We need a removable reducing ring for the hole round the bit in a router table. It drops into the table's plate from above and in turn holds a smaller ring.

Depths are from the plate's surface. The plate has a seat 104.5 mm across and 2.05 deep, then a bore that tapers from 97.3 to 97 mm at 10 deep, then a relief 101 across down to the underside at 12. A router base may lie against that underside, so nothing may pass it.

The smaller ring has a rim 73 across and 2 thick, and a skirt 65.5 across whose barbs hook under an edge 10 mm down. With the smaller ring out, a 50 mm bit must pass.

Work slides across the top and may press with 100 N. Users fit and remove the ring by hand, often. It must not rattle or turn freely. 10,000 a year.

Frequent fitting by hand calls for a tough plastic with its own springs, so this is an injection moulding in polycarbonate.

The 104 mm rim is 2 mm thick and rests on the plate's shoulder, 0.05 mm below the surface, with its edge chamfered 0.4 so work does not catch. Under 100 N the 3.4 mm wide shoulder sees only about 0.1 MPa.

A skirt, 1.4 mm thick at the rim and 1.1 at its lower edge, reaches 11.8 down, short of the underside. Slits free two tongues, 10 mm wide, with 0.6 mm barbs that snap under the bore's edge. They stay slightly sprung, which pulls the ring down and brakes it against turning. The barbs are ramped both ways so the ring pulls out again; nothing locks it.

Inside is a matching seat, 73.5 across and 2.05 deep, over a 66 mm bore that passes a 50 mm bit. Three 3.5 mm holes take a hook for lifting.

CAD program (OpenSCAD, mm):

```openscad
// Outer ring; origin in the middle of its top face, which lies 0.05 below the plate's surface.

$fn = 360;

DRAFT = 1;
OUTER_D = 104;
INNER_D = 73;
PLATE_BORE = 97;
OUTER_BORE = 66;
RING_T = 2;
RING_H = 11.8;
RING_PLAY = 0.25;
LAND_H = 10;
// each seat is a little deeper than its ring, and both rims are chamfered, so that the work rides over
RING_SINK = 0.05;
EASE = 0.4;
SKIRT_T = 1.1;
BARB = 0.6;
TONGUES = 2;
TONGUE_AT = 90;
TONGUE_W = 10;
SLIT_W = 2;
BARB_PRELOAD = 0.15;  // the tongues stay sprung, and their ramps pull the ring down on its seat
SEAT_H = RING_T + RING_SINK;
BARB_Z = RING_SINK - LAND_H + BARB_PRELOAD - BARB;
GATE_FLAT = 0.5;  // keeps a ring's gate mark clear of its seat; fit the ring with this flat at the back, under the router table's fence
LIFT_R = 42;  // three holes for a hook that lifts the outer ring out
LIFT_D = 3.5;
EPS = 0.01;  // overlap of cutters

// A solid of revolution about z from corners [radius, z].
module lathe(points) {
    rotate_extrude() polygon(points);
}

function slope(height, angle = DRAFT) = height * tan(angle);

// Outline [radius, z] of a ring's stepped seat, from the top face down to the edge that its barbs catch.
function ring_seat(ring_d, bore) =
    let (rim = ring_d / 2 + RING_PLAY)
    [[rim + EASE, 0], [rim, -EASE], [rim, -SEAT_H],
     [bore / 2 + slope(LAND_H - SEAT_H), -SEAT_H], [bore / 2, -LAND_H]];

// Places its children at each tongue.
module at_tongues() {
    for (i = [0 : TONGUES - 1])
        rotate(TONGUE_AT + i * 360 / TONGUES) children();
}

// The two slits beside a tongue, narrowing upwards to the underside of the disc.
module slits(radius) {
    lean = slope(RING_H - RING_T);
    top = [2 * SLIT_W - 2 * lean, SLIT_W - 2 * lean];
    widening = 2 * slope(RING_H - RING_T + EPS);
    for (side = [-1, 1])
        translate([radius, side * (TONGUE_W + SLIT_W) / 2, -RING_T])
            mirror([0, 0, 1])
                linear_extrude(height = RING_H - RING_T + EPS,
                               scale = [1 + widening / top[0], 1 + widening / top[1]])
                    square(top, center = true);
}

// A flat ring with a skirt, of which two tongues snap under the seat; their barbs are ramped both ways, so that the ring comes out by hand.
// centre is the outline of its hole.
module ring(outside, seat_bore, centre) {
    skirt = seat_bore / 2 - RING_PLAY;
    lean = slope(RING_H - RING_T);
    inside = skirt - lean - SKIRT_T;
    barb_w = TONGUE_W + SLIT_W;  // ends within the slits

    difference() {
        union() {
            lathe(concat(centre, [
                [inside - lean, -RING_T], [inside, -RING_H], [skirt - lean, -RING_H], [skirt, -RING_T],
                [outside / 2, -RING_T], [outside / 2, -EASE], [outside / 2 - EASE, 0]
            ]));
            intersection() {
                lathe([
                    [seat_bore / 2 - 2 * BARB, BARB_Z + 3 * BARB], [seat_bore / 2 + BARB, BARB_Z],
                    [skirt - lean, -RING_H], [inside + BARB, -RING_H]
                ]);
                at_tongues()
                    translate([0, -barb_w / 2, -RING_H - 1])
                        cube([outside, barb_w, RING_H]);
            }
        }
        at_tongues() slits(skirt - SKIRT_T);
        // gate
        translate([outside / 2 - GATE_FLAT, -outside / 2, -RING_T - EPS])
            cube([2 * GATE_FLAT, outside, RING_T + 2 * EPS]);
    }
}

seat = ring_seat(INNER_D, OUTER_BORE);
collar = OUTER_BORE / 2 + RING_T;
step = INNER_D / 2 + RING_PLAY + RING_T;
under = [[collar, -LAND_H], [collar + slope(LAND_H - 2 * RING_T), -2 * RING_T], [step, -2 * RING_T], [step, -RING_T]];

module outer() {
    difference() {
        ring(OUTER_D, PLATE_BORE, concat(seat, under));
        for (i = [0 : 2])
            rotate(90 + i * 120)
                translate([LIFT_R, 0, -RING_T - EPS])
                    cylinder(d = LIFT_D, h = RING_T + 2 * EPS);
    }
}

outer();
```
